A tilting work table stands on a low welded stand, and this is the column between its two plates. The bed plate's top is 25.4 mm above the floor and the top plate's underside is at 166.3 mm. The top plate is 344 × 210 mm; the table's beam is bolted to it with M16 screws at ±123 mm along its length, and 32 and −76 mm across. All that the column carries, about 230 kg with the heaviest die, may be taken to act 390 mm to one side along the plate and 230 mm across it. The stand must not give noticeably, as the robot works to 0.1 mm. 40 stands a year.

A length of rolled box section, sawn square, needs only two welds. It is S235, 320 × 200 × 12.5 mm and 140.9 mm long.

The load's moments are 230 × 9.81 × 0.390 = 880 N m along the plate and 520 N m across. With section moduli of 1.01 and 0.78 million mm³, the stress is about 1.5 MPa. Strength therefore doesn't set the size; support for the top plate does. All four beam screws fall inside the section, close to its walls, so the plate hardly bends between them.

The section is smaller than the top plate by 12 mm at each end and 5 mm at each side, which leaves a ledge for the fillet weld. The ends need no machining, because the top plate's seat is ground after welding.

The model, in build123d:

```python
"""Stand tube. Its lower end is at z = 0, on the bed plate's top, 25.4 mm above the floor."""

from functools import cache
from build123d import *

TABLE_CENTRE = (608, -660, 503)  # where the positioner's two axes cross
BEAM_FOOT = -299
STAND_TOP = (344, 210, 37.7)
STAND_TUBE = (320, 200, 12.5)
BED = (660, 640, 25.4)
CUT = Mode.SUBTRACT
STAND_Z = TABLE_CENTRE[2] + BEAM_FOOT - STAND_TOP[2]


@cache
def make_stand_tube():
    w, h, wall = STAND_TUBE
    with BuildPart() as tube:
        with BuildSketch():
            RectangleRounded(w, h, 2 * wall)
            RectangleRounded(w - 2 * wall, h - 2 * wall, wall, mode=CUT)
        extrude(amount=STAND_Z - BED[2])
    return tube.part


result = make_stand_tube()
```
